We need the front block of a drive tray. Datum: bay middle, front face, unit's underside.

It sits 3.3 mm up, on a 0.2 mm shield over the raised seats of a sheet pan whose floor is 2.6 mm up, screwed from below at x = -28 and 16, 11.2 mm back, and through side seats at x = ±50.9, 17.9 back, 9.45 up. The drive begins 20.95 mm back and needs air through the block.

A 2 mm hinge pin stands at x = -46.3, 5.5 back, from 2.9 to 27.9 up. A lever's two 1 mm plates turn on it, centred 3.9 and 26.9 up, and must stop at 85 degrees. Swapping loads the pin with 50 N; the lever is 73 mm long. Round the pin sits a 3.6 mm torsion spring, 14.2 to 22.3 up, fitted from behind.

A catch, 17.1 wide and 19.8 high, starts at x = 27.3, centred 15.4 up. It slides 2.5 mm right against a 3 mm coil spring, guided by its 4.5 mm boss. Flame-rated; 60,000 a year.

So many seats in one block call for moulding, in flame-rated PC-ABS, with slides for the pin hole, lugs and side bosses.

The left end is a hinge barrel 21.6 mm tall, between the lever's plates. A pocket open to the rear takes the torsion spring and leaves 9.3 mm of bearing below it and 3.6 mm above. Half the load on the short end gives 25 / (3.6 x 2) = 3.5 MPa.

Lugs 1.3 mm high, on the block's top and bottom beside the barrel, stop the plates. They are the weak spot: a knock of about 40 N at the lever's tip dents them.

The middle is an open frame with 2 mm top and bottom walls, for air. At the right, a housing with 1.6 mm walls holds the catch. A 7.0 mm slot in its floor gives the 4.5 mm boss its 2.5 mm of travel, beside a trough for the coil. Plain holes in the bosses take thread-forming 3 mm screws.

CAD program (CadQuery, mm):

```python
"""Tray front."""

from math import cos, radians, sin, tan
import cadquery as cq

T = 1
RUNNER_H = 0.8
DECK = T + RUNNER_H
DRAFT = 1
TRAY_T = 0.8
TRAY_HALF = 52.2
TRAY_DIMPLE_H = 0.5
TRAY_Z = 15.4
DRIVE_Z = DECK + TRAY_T + TRAY_DIMPLE_H
DRIVE_SCREW_Z = DRIVE_Z + 6.35
FRONT_Y, BLOCK_END, BLOCK_HALF, WALL = -1, 15, 10.8, 1.6
BLOCK_SCREWS, SIDE_SCREW = [(-28, 11.2), (16, 11.2)], (17.9, DRIVE_SCREW_Z)  # from below and from both sides
BOSS_X, BOSS_END, BOSS_H, CORING_Y = (41.5, TRAY_HALF - TRAY_T - TRAY_DIMPLE_H), 20.7, 6.3, (8.5, 13.4)  # side bosses
FRAME_WALL = 2
SHIELD_T = 0.2
PIVOT = (-46.3, 5.5)
BARREL_R = 3.2
PIN_D = 2
STOP_R, STOP_ANGLE = (5.2, 9.2), 40  # where the open lever's tails lie on their lugs
HOUSING_X, HOUSING_HALF, HOUSING_FLOOR = (27, 50.7), 12.7, 4.9
CATCH_HALF = 9.9
CATCH_TRAVEL = 2.5
CATCH_BOSS = (32.8, 11.2)
TROUGH_X = (28.6, 43.8)
TROUGH_Z = 20.4
COIL_D = 3
COIL_Y = 6.6
TORSION_Z = (14.5, 22)
POCKET_R, POCKET_Z = 2.1, (TORSION_Z[0] - 0.6, TORSION_Z[1] + 0.6)
SIDES = (-1, 1)


def span(middle, size):
    return middle - size / 2, middle + size / 2


def block(x, y, z):
    """A box between two values on each axis."""
    return cq.Workplane("XY", origin=(min(x), min(y), min(z))).box(
        abs(x[1] - x[0]), abs(y[1] - y[0]), abs(z[1] - z[0]), centered=False
    )


def drafted(x, y, z):
    """A moulded box that narrows from y[0] to y[1]."""
    root = cq.Plane((sum(x) / 2, y[0], sum(z) / 2), (1, 0, 0), (0, 1 if y[1] > y[0] else -1, 0))
    return cq.Workplane(root).rect(x[1] - x[0], z[1] - z[0]).extrude(abs(y[1] - y[0]), taper=DRAFT)


def screw_hole(point, way):
    """Tapered pilot hole that starts at a point."""
    return cq.Workplane(obj=cq.Solid.makeCone(1.25, 1.15, 8.2, cq.Vector(*point), cq.Vector(*way)))


def stop_face(r):
    return PIVOT[0] + r * cos(radians(STOP_ANGLE)), PIVOT[1] + r * sin(radians(STOP_ANGLE))


def spring_pocket():
    """Room of the lever spring, open to the rear, with a slot for its moving leg"""
    px, py = PIVOT
    grow = (BLOCK_END - py) * tan(radians(DRAFT))
    left, top = px - POCKET_R - grow, POCKET_Z[1] + grow
    return (
        drafted((left, 2 * px - left), (BLOCK_END, py), (POCKET_Z[0] - grow, top))
        .union(drafted((left, px + 5), (BLOCK_END, py - BARREL_R - 0.2), (top - 1.6, top)))
        .union(
            cq.Workplane("XY", origin=(px, py, POCKET_Z[0]))
            .circle(POCKET_R - 0.05)
            .extrude(TORSION_Z[1] - POCKET_Z[0])
        )
    )


(px, py), pocket = PIVOT, spring_pocket()
low, high = z = span(TRAY_Z, 2 * BLOCK_HALF)
floor, flare = HOUSING_FLOOR + WALL, BARREL_R + (BLOCK_END - py) * tan(radians(DRAFT))
bars = [px + BARREL_R - 0.4, *(x for x, _ in BLOCK_SCREWS), HOUSING_X[0] + 0.9]

# Grille frame with two screw bosses
front = block((px, HOUSING_X[0] + 1), (py, BLOCK_END), z)
for a, b in zip(bars, bars[1:]):
    front = front.cut(drafted((a + 0.9, b - 0.9), (py, BLOCK_END), (low + FRAME_WALL, high - FRAME_WALL)))
for x, y in BLOCK_SCREWS:
    foot = (x, y, DRIVE_Z + SHIELD_T)
    front = (
        front.union(drafted(span(x, 6), (BLOCK_END, y - 3), (low + 0.2, 13)))
        .union(cq.Workplane("XY", origin=foot).circle(2.7).extrude(1.5))
        .cut(screw_hole(foot, (0, 0, 1)))
    )

# Hinge barrel: it bears the pin above and below the spring's pocket, and two lugs stop the lever
barrel = (
    cq.Workplane("XY", origin=(0, 0, low))
    .moveTo(px - flare, BLOCK_END)
    .lineTo(px - BARREL_R, py)
    .threePointArc((px, py - BARREL_R), (px + BARREL_R, py))
    .lineTo(px + flare, BLOCK_END)
    .close()
    .extrude(2 * BLOCK_HALF)
)
front = front.union(barrel).union(block((-BOSS_X[1], px), (BLOCK_END - WALL, BLOCK_END), z))
near, far = stop_face(STOP_R[0]), stop_face(STOP_R[1] + 0.3)
for lug_z in (low - 1.3, high):
    front = front.union(
        cq.Workplane("XY", origin=(0, 0, lug_z))
        .polyline([near, (px + 10, near[1]), (px + 10, far[1]), far])
        .close()
        .extrude(1.3)
    )
pin_hole = cq.Workplane("XY", origin=(px, py, low)).circle((PIN_D - 0.01) / 2).extrude(2 * BLOCK_HALF)
front = front.cut(pocket).cut(pin_hole)

# Housing of the catch
catch_slot = (
    cq.Workplane("XZ", origin=(0, floor, 0))
    .center(CATCH_BOSS[0] + CATCH_TRAVEL / 2, CATCH_BOSS[1])
    .slot2D(4.5 + CATCH_TRAVEL, 4.8)
    .extrude(WALL)
)
front = (
    front.union(drafted(HOUSING_X, (BLOCK_END, FRONT_Y), span(TRAY_Z, 2 * HOUSING_HALF)))
    .cut(drafted((HOUSING_X[0] - 0.5, HOUSING_X[1] - 2), (FRONT_Y, HOUSING_FLOOR), span(TRAY_Z, 2 * CATCH_HALF + 0.6)))
    .cut(drafted((HOUSING_X[0] + WALL, HOUSING_X[1] - WALL), (BLOCK_END, floor), span(TRAY_Z, 2 * HOUSING_HALF - 2 * WALL)))
    .union(drafted((HOUSING_X[0] + 0.5, TROUGH_X[1] + 1.3), (floor, floor + 3.1), span(TROUGH_Z, COIL_D + 3)))
    .cut(drafted(TROUGH_X, (HOUSING_FLOOR, COIL_Y + COIL_D / 2 + 0.2), span(TROUGH_Z, COIL_D + 0.4)))
    .cut(catch_slot)
)

# Bosses for the screws through the pan's walls
front = front.union(
    drafted((BOSS_X[0] - 0.15, HOUSING_X[1] - 0.7), (floor, BLOCK_END), span(SIDE_SCREW[1], BOSS_H + 0.3))
)
for s in SIDES:
    front = (
        front.union(drafted(sorted(s * x for x in BOSS_X), (BLOCK_END, BOSS_END), span(SIDE_SCREW[1], BOSS_H)))
        .cut(block((s * 44.5, s * TRAY_HALF), CORING_Y, span(SIDE_SCREW[1], 3)))
        .cut(screw_hole((s * BOSS_X[1], *SIDE_SCREW), (-s, 0, 0)))
    )

result = front
```
